- The lower surface of a drone's removable right wing panel, which holds the aileron and its servo.
- Datum: the wing root's leading edge; x aft, y out from the aircraft's centreline.
- Panel: from a root rib at y 411.3 to a tip fairing at y 1100. Chord 232 mm falling to 140 mm, 13 per cent thick. Both neighbours have 10 mm tongues under the skin.
- Aileron: from y 724 to the tip. Its hinge runs from x 136 at y 724 to x 90 at y 1099; its round nose has a radius of 6.8 mm falling to 5.4 mm. It swings 20 degrees each way.
- Servo: serviced from below under a cover 46 x 34 mm, centred near x 86, y 751 and square to the hinge. Its arm swings beside the cover's inboard edge.
- Upper skin: meets this one on the chord plane. A rigid filler backs both.
- Load: about 0.9 kPa in a gust.
- 150 a year, used outdoors.

Two openings shape this skin: the aileron's bay and the servo's window. I form the whole surface from 0.8 mm polycarbonate first and rout both openings afterwards, so the sheet is drawn evenly and the cuts stay accurate.

The bay's edge follows the hinge's sweep, ahead of it by 0.8 of the aileron's nose radius: x 131 at the inner end, x 86 at the tip. The skin so covers the front of the round nose and keeps the gap small through the full swing.

The window is 48 x 40.5 mm, turned 7 degrees to sit square to the hinge. That is 1 mm clear of the cover on three sides; on the inboard side it reaches 5.5 mm further, where the arm comes through. Inside corners have 2 mm radii, which a small router bit can cut and which do not start cracks.

The dish ends at the chord plane, so it lifts off its tool.

CAD program (CadQuery, mm):

```python
"""Right outer bottom skin."""

import math
import cadquery as cq

SEAM = 0.05
FORMED_SEAM = 0.08
GAP = 0.3
WING_FOIL = (0.13, 0.02, 0.95)  # thickness, camber, half the trailing edge
ROOT_Y = 90
BREAK_Y = 408
TIP_Y = 1100
WING_ROWS = [(ROOT_Y, 0, 250, 0), (BREAK_Y, -4, 232, 0), (TIP_Y, -15, 140, 0)]
SKIN = 0.8
ROOT_FLANGE = 3
AILERON_Y, AILERON_X, AILERON_Z = (724, 1099), (136, 90), 2.4
AILERON_SWEEP = math.degrees(math.atan2(AILERON_X[0] - AILERON_X[1], AILERON_Y[1] - AILERON_Y[0]))
AILERON = cq.Location((AILERON_X[0], AILERON_Y[0], AILERON_Z), (0, 0, AILERON_SWEEP))
SERVO_RIB_Y = (712, 722)
LINK_Y = 14
SERVO_COVER = (-69, -23, 2, 36)


def curve(points):
    return cq.Edge.makeSpline([cq.Vector(*p) for p in points], parameters=list(range(len(points))))


def closed(a, b):
    """A wire through the edges, with straight lines across the gaps between them."""
    return cq.Wire.assembleEdges([
        a,
        cq.Edge.makeLine(a.endPoint(), b.startPoint()),
        b,
        cq.Edge.makeLine(b.endPoint(), a.startPoint()),
    ])


def foil_height(chord, foil, s, side):
    thick, camber, edge = foil
    half = 5 * thick * chord * (0.2969 * math.sqrt(s) - 0.126 * s - 0.3516 * s ** 2 + 0.2843 * s ** 3 - 0.1036 * s ** 4) + edge * s
    return 4 * camber * chord * s * (1 - s) + side * half


def foil_points(row, foil, side, inset=0):
    """One side of a four-digit aerofoil, from nose to tail."""
    y, lead, chord, rise = row
    steps, points = 14, []
    for k in range(steps + 1):
        s = (k / steps) ** 2
        z = foil_height(chord, foil, s, side)
        slope = math.atan2(side * (foil_height(chord, foil, s + 1e-6, side) - z), 1e-6 * chord) if s else math.pi / 2
        points.append((lead + s * chord + inset * math.sin(slope) * (k < steps), y, rise + z - side * inset * math.cos(slope)))
    return points


def row_at(rows, y):
    a, b = next((pair for pair in zip(rows, rows[1:]) if y <= pair[1][0]), rows[-2:])
    return tuple(p + (q - p) * (y - a[0]) / (b[0] - a[0]) for p, q in zip(a, b))


def wing_rows(*ys):
    return [row_at(WING_ROWS, y) for y in ys]


def hinge_station(row, foil, x, z=0):
    """y, hinge x, hinge z, nose radius, trailing edge."""
    y, lead, chord, _ = row
    s = (x - lead) / chord
    return y, x, z, (foil_height(chord, foil, s, 1) - foil_height(chord, foil, s, -1)) / 2 - 0.1, lead + chord


def between(a, b, y):
    return row_at([a, b], y)


AILERON_ENDS = [hinge_station(row, WING_FOIL, x, AILERON_Z) for row, x in zip(wing_rows(*AILERON_Y), AILERON_X)]
AILERON_LINK = AILERON * cq.Location((0, LINK_Y, 0))
OUTER_SKIN_Y = (BREAK_Y + GAP + ROOT_FLANGE + 2 * SEAM, TIP_Y - 2 * SEAM)
TRIM_R = 2


def aileron_bay():
    """The skins' cut-out for the aileron, with its inner front corner rounded."""
    lips = [between(*AILERON_ENDS, y) for y in (SERVO_RIB_Y[1], TIP_Y + 10)]
    (y0, x0), (y1, x1) = [(s[0], s[1] - 0.8 * s[3]) for s in lips]
    return (
        cq.Workplane("XY")
        .polyline([(x0 + 80, y0), (x0, y0), (x1, y1), (x1 + 130, y1)])
        .close()
        .extrude(40, both=True)
        .edges("|Z")
        .edges(cq.selectors.NearestToPointSelector((x0, y0, 0)))
        .fillet(TRIM_R)
    )


def servo_window():
    x0, x1, _, y1 = SERVO_COVER
    corners = [(x0 - 1, -3.5), (x1 + 1, -3.5), (x1 + 1, y1 + 1), (x0 - 1, y1 + 1)]
    points = [(AILERON_LINK * cq.Location((x, y, 0))).toTuple()[0][:2] for x, y in corners]
    return cq.Workplane("XY").polyline(points).close().extrude(40, both=True).edges("|Z").fillet(TRIM_R)


ys = OUTER_SKIN_Y
side = -1

wires = [closed(curve(foil_points(row, WING_FOIL, side)), curve(foil_points(row, WING_FOIL, side, SKIN)[::-1])) for row in wing_rows(*ys)]
above_seam = cq.Workplane("XY", origin=(100, 750, side * FORMED_SEAM)).box(400, 800, 40, centered=(True, True, False))

result = (
    cq.Workplane(obj=cq.Solid.makeLoft(wires, True))
    .cut(above_seam)
    .cut(aileron_bay())
    .cut(servo_window())
)
```
